Water and grass must not pass between a mower's tub and the motor housing that moves up and down in it. The seal between them is wanted 30,000 times a year. Measured from the rim of the tub's round tower, on the common axis: the tower's bore is 97 mm across. A fixed ring of 93 mm outside diameter reaches 4.5 mm down into it, and a plate clamps whatever lies on the rim to 1.6 mm. The housing is 67 mm across, with a 63 mm seat at its foot, 9 mm high, for a band clamp 7 mm wide. The bottom of that seat is 39.5 mm below the rim with the cutter raised and 79.5 mm below it with the cutter lowered. The owner moves it by hand, now and then, and hoses the underside.

A sliding lip seal would run on a moulded surface covered in grass juice, so I use folded rubber with no rubbing contact. EPDM stands weather and water.

Four folds with a 1.1 mm wall lie between 36 and 46.5 mm radius, clear of housing and tower. Along its folds the wall is roughly 110 mm long, while the lowered cutter asks for a span of about 66. It therefore opens by unfolding and isn't stretched.

The lower cuff is 2.1 mm thick and slightly under the seat's size, for the band clamp to squeeze. The upper cuff is 2.5 mm thick in a gap of 2 mm, so it seals radially by a fifth of its thickness. A 1.6 mm flange lies on the rim and only keeps that cuff from being pulled down.

It is pressed round a core and blown off it. The inner folds have to stretch by about a quarter to pass the core, which this rubber allows.

The model, in OpenSCAD:

```openscad
/*
Bellows, drawn with the cutter raised. z runs up from the lawn, and the tower's rim is at z = 116.
Both cuffs seal radially, so no screw has to hold the squeeze; the flange only keeps the upper one in place.
*/

$fn = 180;

CUP_R = 33.5;
CUP_Z = [76.5, 194];
TOWER_R = 48.5;
TOWER_Z = 116;
GUIDE_Z = 117.6;
CUFF_R = 31.5;
CUFF_Z = 85.5;
CUFF_WALL = 2;
// the upper cuff, squeezed by a fifth between the tower and the fixed ring
GLAND_GAP = 2;
GLAND_Z = 111.5;
GLAND_WALL = 2.5;
ARC_STEPS = 8;

function unit(v) = v / norm(v);

// A closed outline through corners [u, v, radius], rounded where the radius is not 0.
function outline(points) = let (n = len(points)) [
    for (i = [0 : n - 1])
        let (
            p = [points[i].x, points[i].y],
            before = points[(i + n - 1) % n],
            after = points[(i + 1) % n],
            a = unit([before.x, before.y] - p),
            b = unit([after.x, after.y] - p),
            radius = points[i].z
        )
        each radius > 0 ? arc(p, a, b, radius) : [p]
];

// The arc that rounds corner p, between the directions a and b to its neighbours.
function arc(p, a, b, radius) =
    let (
        half = acos(a * b) / 2,
        centre = p + unit(a + b) * radius / sin(half),
        from = p + a * radius / tan(half) - centre,
        start = atan2(from.y, from.x),
        sweep = sign(cross(-a, b)) * (180 - 2 * half)
    )
    [for (k = [0 : ARC_STEPS])
        let (t = start + sweep * k / ARC_STEPS)
        centre + radius * [cos(t), sin(t)]];

// One side of a wall about an open line: 1 is right of the line, -1 is left.
function side_of(line, thick, side) = let (last = len(line) - 1) [
    for (i = [0 : last])
        let (
            a = unit(i > 0 ? line[i] - line[i - 1] : line[1] - line[0]),
            b = unit(i < last ? line[i + 1] - line[i] : line[last] - line[last - 1]),
            q = line[i] + [a.y + b.y, -a.x - b.x] * (side * thick / 2 / (1 + a * b))
        )
        [q.x, q.y, side * cross(a, b) > 1e-6 ? thick * 0.8 : 0]
];

// The corners of a wall of even thickness about an open line, rounded at its folds.
function skin_of(line, thick) =
    let (left = side_of(line, thick, -1), right = side_of(line, thick, 1))
    concat(left, [for (i = [len(right) - 1 : -1 : 0]) right[i]]);

// The middle line of the bellows' wall, from the cuff on the motor housing to the cuff in the tub's tower.
function bellows_folds() =
    let (
        low = CUFF_Z - 0.6,
        inner = CUP_R + 3,
        outer = TOWER_R - 2.5,
        folds = 4,
        start = low + 2.6,
        pitch = (GLAND_Z - 1 - start) / folds,
        line = [
            [CUFF_R + CUFF_WALL / 2, low],
            [outer, low + 0.6],
            for (k = [0 : folds - 1])
                let (z = start + k * pitch)
                each [
                    [outer, z + 0.4],
                    [inner, z + pitch / 2 - 2],
                    [inner, z + pitch / 2 + 0.4],
                    [outer, z + pitch - 2]
                ]
        ],
        last = len(line) - 1
    )
    [
        for (i = [0 : last - 1]) line[i],
        [TOWER_R - GLAND_GAP / 2, line[last].y],
        [TOWER_R - GLAND_GAP / 2, GLAND_Z + 1]
    ];

module folded_wall() {
    polygon(outline(skin_of(bellows_folds(), 1.1)));
}

module lower_cuff() {
    translate([CUFF_R - 0.1, CUP_Z[0]])
        square([CUFF_WALL + 0.1, CUFF_Z + 0.1 - CUP_Z[0]]);
}

module upper_cuff() {
    inner = TOWER_R - GLAND_GAP / 2 - GLAND_WALL / 2;
    outer = TOWER_R - GLAND_GAP / 2 + GLAND_WALL / 2;
    polygon([
        [inner, GLAND_Z],
        [outer - 0.5, GLAND_Z],
        [outer, GLAND_Z + 1],
        [outer, TOWER_Z],
        [TOWER_R + 4, TOWER_Z],
        [TOWER_R + 4, GUIDE_Z],
        [inner, GUIDE_Z]
    ]);
}

module bellows() {
    rotate_extrude()
        union() {
            folded_wall();
            lower_cuff();
            upper_cuff();
        }
}

bellows();
```
